This part closes the blind end of an 80 mm bore hydraulic cylinder on a subsea arm and ties it to its anchor; measure everything back from the barrel's end face. The barrel's loose flange has clearance holes for eight M10 screws on a 59 mm radius, 31° and 53° to either side of the front-to-back axis, the piston needs a stop 14 mm inside the barrel, and the anchor lugs, 85 mm wide and spread over up to 77 mm, are welded on 108 mm back. A load-holding valve, 64 mm wide, sits on the rear with its oil port 23 mm back and four M8 screws 17 mm either side of the middle, 13 and 87 mm back; a G3/8 bleed is wanted opposite. Pressure is 21 MPa, or 106 kN, in sea water, between boom plates 168 mm apart, and 24 are needed a year.

With the piston hard against the far end, the whole 106 kN pulls on the screws: 13 kN on each M10, or about 230 MPa. Eight are enough.

I turn the cap from S355 bar, because the lugs are welded to it. A 145 mm round gives the screws metal at the corners. Flats are then milled 60 mm from the axis front and rear, for valve and bleed, and 56 mm at the sides.

The spigot goes 14 mm into the barrel, carries the O-ring and stops the piston with its end. A 60 mm recess runs on behind it to 48 mm back. Both oil holes open into this recess, so the piston can't cover them and its seal never passes a port edge.

The last 60 mm is solid. It takes the lug welds and the valve's lower screws well away from the O-ring and the spigot.

The part in CadQuery (millimetres):

```python
"""Cylinder cap. z runs from the anchor pin toward the barrel, whose end face is at z = 158; x points to the front."""

import math
import cadquery as cq

RUN = 0.06
G38 = (16.66, 1.337, 11)
HOLDING_SCREWS = [(y, z) for y in (-17, 17) for z in (71, 145)]
BORE = 80
BLOCK = 145  # over the corners of cap and flanges
FLATS = (60, 56)  # from the axis: front and back, sides
CAP = (50, 158)
SPIGOT = 14  # in the barrel; the piston stops on it
SCREWS = (10, 21, 59, (31, 53))  # of each flange: diameter, depth of thread, radius, angles in a quarter
RECESS = (60, 110)  # in the cap: diameter, z
PORT_Z = 135
CORD = 2.5
CHAMFER = 1
POINT = math.tan(math.radians(20))  # height of a 140 degree drill point to its radius
SIDES = (-1, 1)


def polar(radius, angle):
    return (radius * math.cos(math.radians(angle)), radius * math.sin(math.radians(angle)))


def tapped(workplane, points, d, pitch, core, depth):
    """Cutters for blind tapped holes, with the drill that goes first two pitches deeper."""
    r, deep = core / 2, depth + 2 * pitch
    cutter = (
        cq.Workplane("XZ")
        .polyline([(0, 0), (d / 2, 0), (d / 2, -depth), (r, -depth), (r, -deep), (0, -deep - r * POINT)])
        .close()
        .revolve(360, (0, 0, 0), (0, 1, 0))
        .val()
    )
    return workplane.pushPoints(points).eachpoint(lambda loc: cutter.moved(loc), True)


bottom, top = CAP
floor = top + SPIGOT
deep, half = FLATS
block_r, spigot_r, recess_r = BLOCK / 2, (BORE - RUN) / 2, RECESS[0] / 2

# A groove for an O-ring squeezed by a fifth
ring_z = top + SPIGOT / 2
groove_r = (BORE - 1.6 * CORD) / 2
groove_z0, groove_z1 = ring_z - 0.68 * CORD, ring_z + 0.68 * CORD

# Half the section, as (radius, z), up the outside and back down the bore
section = [
    (0, bottom),
    (block_r - CHAMFER, bottom),
    (block_r, bottom + CHAMFER),
    (block_r, top - CHAMFER),
    (block_r - CHAMFER, top),
    (spigot_r, top),
    (spigot_r, groove_z0),
    (groove_r, groove_z0),
    (groove_r, groove_z1),
    (spigot_r, groove_z1),
    (spigot_r, floor - CHAMFER),
    (spigot_r - CHAMFER, floor),
    (recess_r + CHAMFER, floor),
    (recess_r, floor - CHAMFER),
    (recess_r, RECESS[1]),
    (0, RECESS[1]),
]
cap = cq.Workplane("XZ").polyline(section).close().revolve(360, (0, 0, 0), (0, 1, 0))

# The four flats
cap = cap.intersect(
    cq.Workplane("XY", origin=(0, 0, bottom)).rect(2 * deep, 2 * half).extrude(floor - bottom)
)

front = cq.Workplane("YZ", origin=(deep, 0, 0))
back = cq.Workplane("ZY", origin=(-deep, 0, 0))
end_face = cq.Workplane("XY", origin=(0, 0, top))

# bleed plug in front, holding valve behind
cap = cap.cut(tapped(front, [(0, PORT_Z)], G38[0], G38[1], 15.5, G38[2] + 2.5))
cap = cap.cut(cq.Workplane("YZ", origin=(-deep, 0, PORT_Z)).circle(8 / 2).extrude(2 * deep))
cap = cap.cut(tapped(back, [(z, y) for y, z in HOLDING_SCREWS], 8, 1.25, 6.8, 14))

# flange screws
size, depth, radius, angles = SCREWS
flange_screws = [polar(radius, turn + s * a) for turn in (0, 180) for s in SIDES for a in angles]
cap = cap.cut(tapped(end_face, flange_screws, size, 1.5, 8.5, depth))

result = cap
```
